A robot arm stands on a welded steel pedestal with four upright legs. This rail ties two legs together, once directly under the top plate and once lower down.

- The legs' facing sides are flat, 140 mm wide over their 12 mm corner radii, and 700 mm apart.
- The upper rail's top must be flush with the leg tops, where a 23 mm steel plate is welded on.
- One lower rail in each pedestal also takes a welded M10 earthing stud on its outer side.
- Worst load on an upper rail, with the arm braking at full reach: 35 kN downward, taken at mid-length.
- Sag there at most 0.2 mm, because the tool hangs 3.2 m out.
- Dusty hall with some splashing.
- 800 a year, all alike.

Sag decides the section, not strength. Taken as resting freely on its ends, a 100 × 8 mm square tube would sag about 0.35 mm under 35 kN, shear included. A 140 × 8 mm tube sags 0.14 mm and bears about 36 MPa. It is also as wide as the legs, so its sides line up with theirs.

S235 tube welds easily and needs little more than sawing square to 700 mm. A channel or I-beam would leave ledges for dust, and a folded box would need a long seam of its own.

Welding closes both ends against the legs. A 5 mm hole through one wall, 60 mm from an end, lets the heated air out; without it, the air would blow through the last of the weld. The hole lies near the end, where bending is small. Upper and lower rails are the same piece, which makes the lower ones stronger than they need to be but leaves one length to saw.

The model, in build123d:

```python
"""Long rail, drawn standing on one end: z runs along it, and the side with the vent hole (-y) is its underside in the pedestal."""

from collections import namedtuple
from build123d import *

STAND_Y = 980
TUBE, TUBE_WALL, TUBE_R = 140, 8, 12
LONG_RAIL_L = STAND_Y - 2 * TUBE


def facing(point, way):
    """A place on a face, with z along the face's outward normal."""
    return Pos(*point) * {"+z": Rot(0, 0, 0), "-z": Rot(180, 0, 0), "+y": Rot(-90, 0, 0), "-y": Rot(90, 0, 0), "+x": Rot(0, 90, 0), "-x": Rot(0, -90, 0)}[way]


def down(z=0):
    return facing((0, 0, z), "-z")


Holes = namedtuple("Holes", "places d depth kind through")


def drilled(places, d, depth, through=True):
    return Holes(places, d, depth, "drill", through)


def cut_holes(*patterns):
    add([place * down() * Solid.make_cylinder(holes.d / 2, holes.depth + 2 * holes.through) for holes in patterns for place in holes.places], mode=Mode.SUBTRACT)


VENT = drilled([facing((0, -TUBE / 2, 60), "-y")], 5, TUBE_WALL)  # lets the air out during welding
length = LONG_RAIL_L

with BuildPart() as tube:
    with BuildSketch():
        RectangleRounded(TUBE, TUBE, TUBE_R)
        RectangleRounded(TUBE - 2 * TUBE_WALL, TUBE - 2 * TUBE_WALL, TUBE_R - TUBE_WALL, mode=Mode.SUBTRACT)
    extrude(amount=length)
    cut_holes(VENT)

result = tube.part
```
